Three sensors in a camera ball must keep looking the same way. Design what they stand on; one per aircraft, 12 a year.

Datum: ball centre, x along the tilt axis, z along the line of sight. Four posts with M4 threads end at z = -56 mm, at x and y ±70 mm. The cover behind is held by the same four screws. The ball's inside has a radius of 130 mm, with flats at x = ±103 mm. The tilt drive sits on the flat at +103 mm, centred on the tilt axis; its flange, 124 mm across, reaches in to x = 97 mm.

Each sensor has two M4 threads in its base, in mm (x; y): thermal camera -26; -52 and -8. Day camera -26; 16 and 52. Rangefinder 21; -22 and 22. Together they weigh 1.55 kg. A small rate gyro sits on the back, on two M4 screws at x = 55, y = ±25; its lead has to reach the front near x = -76. Pull-outs of 3.8 g; -20 to 45 °C.

If all three sensors stand on one flat face, they share one direction, and warmth tilts none against the others. So this is a single plate of 6061-T6, 4 mm thick, laser-cut.

It is a disc of 216 mm, cut to 190 mm along the tilt axis. At that depth the ball's inside has a radius of about 115 mm and its flats stand at 103 mm, so there are 7 to 8 mm of air to the ball's wall all round. The tilt drive's flange comes closer: it leaves 2 mm beside the plate's edge at x = 95 mm. That is still enough to lower the loaded plate in from behind, with care on that side.

The post holes at ±70 mm are 4.5 mm. Each screw passes cover and plate into its post, so four screws hold both. The sensors' holes are 4.5 mm as well, which leaves a little play to align them before tightening.

The gyro's two holes are tapped M4 in the plate, so they need no nuts. A 24 mm hole at x = -76 mm passes its lead.

The part in CadQuery (millimetres):

```python
"""Bench. z = 0 is the middle of its thickness, 58 mm behind the ball's centre; x and y are the brief's."""

import cadquery as cq

PLATE = 4
BENCH_BOLTS = 70
GYRO = ((36, 36, 20), (25, 0), 4)
GYRO_AT = 55


def corners(x, y):
    return [(i * x, j * y) for i in (1, -1) for j in ((1, -1) if y else (1,))]


WAYS = (-1, 1)
SENSORS = {"Thermal camera": ((-26, -30), (60, 60, 105), 54, 45), "Day camera": ((-26, 34), (50, 52, 115), 44, 35), "Rangefinder": ((21, 0), (26, 60, 140), 22, 15)}  # place, case, lens, its length


def sensor_screws(name):
    return [(0, way * (SENSORS[name][1][1] / 2 - 8)) for way in WAYS]


holes = [(x + dx, y + dy) for name, ((x, y), *_) in SENSORS.items() for dx, dy in sensor_screws(name)]

result = (
    cq.Workplane("XY")
    .circle(216 / 2)
    .extrude(PLATE / 2, both=True)
    .intersect(cq.Workplane("XY").box(190, 300, PLATE))
    .faces(">Z")
    .workplane(origin=(0, 0, 0))
    .pushPoints(holes + corners(BENCH_BOLTS, BENCH_BOLTS))
    .hole(4.5)
    .faces(">Z")
    .workplane(origin=(0, 0, 0))
    .pushPoints([(-76, 0)])
    .hole(24)
    .faces(">Z")
    .workplane(origin=(0, 0, 0))
    .pushPoints([(GYRO_AT, y) for y, _ in corners(*GYRO[1])])
    .hole(4)
)
```
